- The part joins the two legs of a rover's camera mast to the upright post that carries the camera's head.
- Datum: the post's axis. The post is a 38.1 mm aluminium tube, welded on top.
- The legs are 25.4 mm aluminium tubes, welded on from below. Their tops are cut level and centred 22 mm behind the datum and 22 mm to each side. They lean 22° from upright.
- The head may weigh up to 10 kg. Its back plate stands 140 mm out from the datum, and the camera in front of that reaches 262 mm; rough ground jolts it at 2 g.
- Nothing near it limits its size, but it stands in the view of people watching the blade.
- Five a year, outdoors.

Three tube ends have to be welded to one level piece, with room for a fillet round each. A flat plate does that, and lets every tube be cut level instead of being notched round its neighbours.

- The outline is a belt round three circles: 26 mm radius at the post, 20 mm at each leg. That leaves 7 mm round the post and at least 6 mm round the legs, whose slanting ends are 27 mm long. More plate would only add bulk.
- It is 6.35 mm 6061, thick enough to take welds on both faces.
- The legs' centres lie 31 mm from the post's, so the tubes' edges just overlap in plan, and the plate has no free span to bridge between them.
- It has no holes; the welding jig locates it by its outline.

It is laser-cut.

The part in FreeCAD (millimetres):

```python
"""Apex plate."""

import math

import FreeCAD as App
import Part
from FreeCAD import Vector

T6 = 6.35
APEX_Z = 1120
LEG_TOP = Vector(778, 22, APEX_Z)
POST_X = 800


def polar(r, angle, centre=(0, 0)):
    a = math.radians(angle)
    return Vector(centre[0] + r * math.cos(a), centre[1] + r * math.sin(a), 0)


def heading(a, b):
    return math.degrees(math.atan2(b[1] - a[1], b[0] - a[0]))


def normals(circles):
    """The direction of the outward normal on the tangent from each circle (x, y, r) to the next."""
    return [heading(a, b) - math.degrees(math.acos((a[2] - b[2]) / math.hypot(b[0] - a[0], b[1] - a[1])))
            for a, b in zip(circles, circles[1:] + circles[:1])]


def belt(circles):
    """A face whose edge runs anticlockwise round the circles like a belt."""
    ways = normals(circles)
    edges = []
    for k, (c, after) in enumerate(zip(circles, circles[1:] + circles[:1])):
        turn = (ways[k] - ways[k - 1]) % 360
        edges.append(Part.Arc(*[polar(c[2], ways[k - 1] + turn * f, c) for f in (0, 0.5, 1)]).toShape())
        edges.append(Part.LineSegment(polar(c[2], ways[k], c), polar(after[2], ways[k], after)).toShape())
    return Part.Face(Part.Wire(edges))


def plate(face, thick):
    return face.extrude(Vector(0, 0, thick))


result = plate(belt([(0, 0, 26), (LEG_TOP.x - POST_X, LEG_TOP.y, 20), (LEG_TOP.x - POST_X, -LEG_TOP.y, 20)]), T6)
Part.show(result)
```
